Under a squeegee tool's moulded body, 426 × 65 mm with 18 mm corners, this piece clamps the rubber lip and carries the drying cloth. Measured from the body's centre, the lip is a closed ring, 408 × 26 mm with 10 mm corners, centred 4.5 mm ahead; its 2 mm flange, 415.6 × 33.6 mm, must be squeezed to 1.6 mm against the body. The body has twelve M4 threads, 26 mm ahead and behind at 37, 111 and 185 mm to each side, whose positions scatter with moulding shrinkage. Up to 2 mm of height is free above the cloth, which sticks on with hook tape and is peeled off for washing; the tool bears on the floor with 28 N in water and detergent, and 2,000 are needed a year.

The piece is always wet and has no more than 2 mm of height, so it is aluminium 5052 sheet, 1.9 thick, laser-cut and powder coated. It does not rust under a damp cloth, and its flat underside takes the hook tape.

It follows the body's outline. The slot is 408.6 × 26.6, which leaves 0.3 mm round the lip and a land of 3.5 mm under the flange all the way round.

Because the lip sits ahead of centre, the front strip is 14.7 wide and the rear one 23.7. Both hold a row of six screws, so the flange is clamped on both sides of the slot, with 74 mm between screws. That spacing suits a thin strip that only has to squeeze rubber by 0.4 mm.

The holes are 4.8 for M4 screws. The 0.4 mm of play all round takes up the scatter of the moulded body's threads.

The model, in build123d:

```python
"""Sole. x points to the rear, y to the right, z up from the floor; the body's centre is at x = 259.5, y = 0."""

import math
from build123d import *

SIDES = (-1, 1)                                    # left, right
THIN = 1.9
TOOL_X = 259.5
TOOL_L = 65
TOOL_W = 426
TOOL_R = 18
CLOTH_T = 6
LIP_SET = 2
SOLE_Z = LIP_SET + CLOTH_T + THIN
LIP_X = 255
LIP_L = 26
LIP_W = 408
SOLE_HOLE = 4.8                                    # ISO 273 coarse for M4: the moulding's length scatters
SOLE_SCREWS = [(TOOL_X + side * 26, y) for side in SIDES for y in (37, 111, 185)]


def slope(degrees):
    return math.tan(math.radians(degrees))


def mirrored(points):
    """Each point on the left and on the right."""
    return [(p[0], side * p[1], *p[2:]) for p in points for side in SIDES]


def pin(at, way, d, length, draft=0):
    """A round solid from a point along a direction, narrowing by its draft."""
    plane = Plane(origin=at, z_dir=way)
    return Solid.make_cone(d / 2, d / 2 - length * slope(draft), length, plane) if draft else Solid.make_cylinder(d / 2, length, plane)


def rounded(x, y, z, length, width, r):
    face = Face.make_rect(length, width)
    return Pos(x, y, z) * (face.fillet_2d(r, face.vertices()) if r else face).outer_wire()


def pad(x, y, z0, z1, length, width, r=0, draft=0):
    """A block from z0 to z1 with round corners, narrowing by its draft."""
    rim = lambda z, less: rounded(x, y, z, length - 2 * less, width - 2 * less, r and max(r - less, 0.2))
    if not draft:
        return Solid.extrude(Face(rim(z0, 0)), (0, 0, z1 - z0))
    return Solid.make_loft([rim(z0, 0), rim(z1, abs(z1 - z0) * slope(draft))], ruled=True)


def bores(points, axis, d, start=-700, end=700):
    """Holes along an axis, at points given square to it (X: y, z; Y: x, z; Z: x, y)."""
    place = {"X": lambda u, v: (start, u, v), "Y": lambda u, v: (u, start, v), "Z": lambda u, v: (u, v, start)}[axis]
    cut(*(pin(place(*p[:2]), getattr(Axis, axis).direction, d, end - start) for p in points))


def cut(*solids):
    add(list(solids), mode=Mode.SUBTRACT)


with BuildPart() as part:
    add(pad(TOOL_X, 0, SOLE_Z - THIN, SOLE_Z, TOOL_L, TOOL_W, TOOL_R))
    cut(pad(LIP_X, 0, 0, SOLE_Z + 1, LIP_L + 0.6, LIP_W + 0.6, 10.3))
    bores(mirrored(SOLE_SCREWS), "Z", SOLE_HOLE)

result = part.part
```
